This is the body of a diaphragm valve for toxic process gas at up to 10 bar, and for vacuum in purging. One body must serve hand-driven and air-driven valves: 17 in a cabinet, 3,400 a year.

Datum: the flow axis, and the middle between the ends.
- Ends: male 1/2 inch face seals, 7/8-14, bore 10.2, bead on 14.5, nose 19.4, with their beads 83 apart.
- Back: a bracket face 16 behind the axis, with two M5 screws at 10 along and 10 across, diagonally.
- Front: a diaphragm 29.8 across rests 23 in front of the axis and needs 27 free. A bonnet clamps it, drawn down by a nut with an M34 x 1.5 thread.
- A plastic seat, 12.6 outside and 9 inside, stands under its middle with its foot at 19.5. From 20.6 on its outside is a cone, which narrows to 10.8 at 23.3. It must not come loose.

The drive presses on the seat with up to 580 N. Passages are 6 or wider. Neighbouring valves stand 92.5 apart.

Tightness and purity decide here, so the body is one piece of 316L bar with no weld, turned in three holdings and electropolished. The block is 44 x 36 mm and leaves over 50 mm to the next body.

Gas enters by a 10.2 mm bore and turns up a 9 mm port in the middle. It passes over the seat and leaves by a 6 mm drilling, 9.9 mm off centre. The metal between the two upright drillings is 2.4 mm, but only 0.6 mm beside the seat's pocket, and in the top 0.5 mm, where the staking punch leaves its mark, 0.18 mm. That sliver can tear under the punch and shed metal into the gas, so the outlet drilling must move out by 0.5 mm, to 10.4 mm off centre. This leaves 0.7 mm beside the mark, and the drilling still opens within the diaphragm's free 27 mm. The outlet bore stops at the second drilling, so the only way through is over the seat.

The top 0.8 mm of the pocket's rim is staked inward over the seat's cone, so neither vacuum nor flow can lift it. The diaphragm has a 30 mm pocket with a ledge at 23. The M34 x 1.5 neck outside it carries about 700 N of gas force, besides the drive's load on the seat. The M5 threads are 8 mm deep and stay outside the bore.

CAD program (build123d, mm):

```python
"""Stick valve body. Gas runs along +x; the front, with the diaphragm, looks up along +z."""

from collections import namedtuple
from build123d import *

PITCH = {3: 0.5, 4: 0.7, 5: 0.8, 6: 1, 8: 1.25}  # coarse threads, ISO 261
SLIP = 0.1
Seal = namedtuple("Seal", "tube bore bead thread pitch nose mouth neck flats nut retainer gasket_bore")
HALF = Seal(tube=12.7, bore=10.2, bead=14.5, thread=22.23, pitch=1.814, nose=19.4,
            mouth=14.2, neck=15.3, flats=27, nut=22.4, retainer=20.1, gasket_bore=11.2)
BEAD_H, BEAD_W = 0.4, 1.4
NOSE_L = 4.8
SEAL_RELIEF = 3
Valve = namedtuple("Valve", [
    "seal", "half",  # the ends, and from the middle to their beads
    "long", "wide", "base", "top", "holes",  # the block, and where its two threads lie from the middle
    "neck", "pitch",  # the thread for the bonnet nut
    "cavity", "chamber", "ledge",  # the diaphragm's outside, its free width and the height of its rim
    "foil", "preload", "crown",  # its thickness, how much higher its dome is formed than it sits open, its button's crown
    "port", "seat", "outlet",  # the seat's bore and outside, and the drilling beside it
    "bedding",  # how far the shut foil sinks into the seat: 20 to 30 MPa on PCTFE that yields at 40
    "stem", "lead", "turns", "set_screw",  # the stem's thread, its turns from open to shut, and the handle's screw
    "flats", "bonnet", "handle_d", "height"])
STICK_VALVE = Valve(HALF, half=41.5, long=44, wide=36, base=16, top=15, holes=10, neck=34, pitch=1.5,
                    cavity=30, chamber=27, ledge=23, foil=0.15, preload=0.1, crown=0.3, port=9, seat=12.5, outlet=6,
                    bedding=0.1, stem=10, lead=1, turns=0.75, set_screw=4, flats=38, bonnet=46, handle_d=40, height=68)
CHAMBER_H, SEAT_H = 1.5, 3.5  # under the ledge
STAKE_H, STAKE_GROOVE = 0.8, (0.4, 0.5)  # the rim that is staked over the seat, and the punch's mark
NECK_OVER, NECK_RELIEF = 3, 2.5
BASE_TAP = 8  # depth of the threads for the bracket
CROSSING = 0.5  # how far a drilling goes past the axis of the one that it meets
DOWN = (Align.CENTER, Align.CENTER, Align.MAX)
RIGHT, REAR, ABOVE = Vector(1, 0, 0), Vector(0, 1, 0), Vector(0, 0, 1)
LEFT = -RIGHT
BELOW = -ABOVE


def at(origin, z=ABOVE, x=None):
    """A place with its z axis along z and its x axis along x."""
    if x is None:
        x = REAR if abs(Vector(z).X) > 0.9 else RIGHT
    return Location(Plane(origin, x_dir=x, z_dir=z))


def outline(*corners, plane=Plane.XZ):
    with BuildSketch(plane) as sketch:
        Polygon(*corners, align=None)
    return sketch.sketch


def stepped(z, *steps, bore=0):
    """Half section of a turned piece from z on; each step is a diameter and where it ends."""
    corners = [(bore / 2, z)]
    for d, end in steps:
        corners += [(d / 2, z), (d / 2, end)]
        z = end
    return outline(*corners, (bore / 2, z))


def block(xs, ys, zs):
    """A box between two values on each axis."""
    return Solid.make_box(*(abs(b - a) for a, b in (xs, ys, zs)), Plane((min(xs), min(ys), min(zs))))


def span(size, middle=0):
    return middle - size / 2, middle + size / 2


def drilled(d, depth):
    """The room that a drill leaves from z = 0 down, with its point."""
    with BuildPart() as hole:
        revolve(outline((0, 0), (d / 2, 0), (d / 2, -depth), (0, -depth - 0.3 * d)), Axis.Z)
    return hole.part


def tapped(d, depth):
    with BuildPart() as hole:
        Cylinder(d / 2, depth, align=DOWN)
        add(drilled(d - PITCH[d], depth + 3 * PITCH[d]))
    return hole.part


def rims(piece, *places):
    """The round edges of a turned piece, each named by its diameter and height."""
    circles = piece.edges().filter_by(GeomType.CIRCLE)
    return [min(circles, key=lambda edge: abs(edge.radius - d / 2) + (edge.arc_center - ABOVE * z).length) for d, z in places]


def relief(d, pitch):
    """The root of the groove in which an outside thread ends."""
    return d - 1.5 * pitch


def beaded(seal, *corners):
    """Half section of a sealing face with its round bead and nose, going on through the corners."""
    inner, outer = (seal.bead - BEAD_W) / 2, (seal.bead + BEAD_W) / 2
    with BuildSketch(Plane.XZ) as section:
        with BuildLine():
            ThreePointArc((inner, BEAD_H), (seal.bead / 2, 0), (outer, BEAD_H))
            Polyline((outer, BEAD_H), (seal.nose / 2, BEAD_H), (seal.nose / 2, NOSE_L), *corners, (seal.bore / 2, BEAD_H), (inner, BEAD_H))
        make_face()
    return section.sketch


def male_end(seal, length):
    r, root, run_out = seal.thread / 2, seal.nose / 2, length - SEAL_RELIEF
    with BuildPart() as end:
        revolve(beaded(seal, (r, NOSE_L + r - root), (r, run_out), (root, run_out), (root, length), (seal.bore / 2, length)), Axis.Z)
    return end.part


def guide(v):
    """The bore in which the button slides."""
    return v.stem + 2


def outlet_x(v):
    return (v.seat + v.chamber) / 4


def neck_thread_zs(v):
    return v.top + NECK_RELIEF, v.ledge + NECK_OVER


def base_holes(apart, base):
    return [(side * apart, side * apart, -base) for side in (-1, 1)]


def valve_blank(v):
    """The body as it is machined, before the seat is staked in."""
    root, top = neck_thread_zs(v)
    with BuildPart() as body:
        add(block(span(v.long), span(v.wide), (-v.base, v.top)))
        revolve(stepped(v.top, (relief(v.neck, v.pitch), root), (v.neck, top)), Axis.Z)
        chamfer(rims(body, (v.neck, top)), 0.7 * v.pitch)
        for way, depth in ((LEFT, v.half), (RIGHT, v.half - outlet_x(v))):
            with Locations(at(way * v.half, -way)):
                add(male_end(v.seal, v.half - v.long / 2))
            with Locations(at(way * v.half, way)):
                add(drilled(v.seal.bore, depth), mode=Mode.SUBTRACT)
        revolve(stepped(v.ledge - SEAT_H, (v.seat, v.ledge - CHAMBER_H), (v.chamber, v.ledge), (v.cavity, top)), Axis.Z, mode=Mode.SUBTRACT)
        for x, d in ((0, v.port), (outlet_x(v), v.outlet)):
            with Locations((x, 0, v.ledge)):
                add(drilled(d, v.ledge + CROSSING), mode=Mode.SUBTRACT)
        with Locations(*[at(place, BELOW) for place in base_holes(v.holes, v.base)]):
            add(tapped(5, BASE_TAP), mode=Mode.SUBTRACT)
    return body.part


def seat_flank(v):
    """The two ends of the seat's cone. At the end of the button's stroke the foil has bedded into its top."""
    top = v.ledge + v.bedding + v.crown * (v.port / (guide(v) - SLIP)) ** 2
    return Vector(v.seat / 2, v.ledge - CHAMBER_H - STAKE_H), Vector((v.seat + v.port) / 4, top)


v = STICK_VALVE

(foot, land), (wide, deep), floor = seat_flank(v), STAKE_GROOVE, v.ledge - CHAMBER_H
lip, mark = foot + (land - foot) * (STAKE_H / (land.Y - foot.Y)), foot.X + SLIP / 2
with BuildPart() as body:
    add(valve_blank(v))
    revolve(outline(foot, (foot.X, floor), lip), Axis.Z)
    revolve(outline((mark, floor), (mark + wide, floor - deep), (mark + wide, floor)), Axis.Z, mode=Mode.SUBTRACT)

result = body.part
```
